- Softens the end of a small air piston's stroke, so that metal does not knock on metal.
- It sits on the piston rod, 5.97 mm in diameter, against the piston's end, and must stay there by itself.
- It lands on the flat face of a rod cover, which has a hole opening to 7.4 mm in its middle.
- Cylinder bore: 10 mm. When squeezed, the part must not jam in it.
- Between the two covers there are 27 mm. Piston and magnet take 14 and the stroke takes 10; the rest is for one bumper at each end.
- Landing speed 50 mm/s, then a steady 30 N from the air.
- Air with a trace of oil, 10 to 40 °C.
- 1,200 a year, four to a unit.

The lengths leave 3 mm for two bumpers, so each is 1.5 mm thick. That is a standard sheet, and a plain flat ring cut by laser needs no mould. Nitrile stands the oil.

The hole is 5.6 mm. On the 5.97 mm rod it is stretched by about 7%, enough to grip without glue, and it can be pushed on by hand.

The outside is 9 mm, or about 9.2 mm once stretched, which leaves 0.4 mm to the bore all round for the rubber to spread into. It meets the cover between 7.4 and 9.2 mm diameter, an area of about 23 mm². The air's 30 N then makes about 1.3 MPa, which rubber of this kind can carry for long periods.

CAD program (CadQuery, mm):

```python
"""Bumper."""

import cadquery as cq

BUMPER = (5.6, 9, 1.5)

bore, outside, length = BUMPER

result = (
    cq.Workplane("XY")
    .circle(outside / 2)
    .circle(bore / 2)
    .extrude(length)
)
```
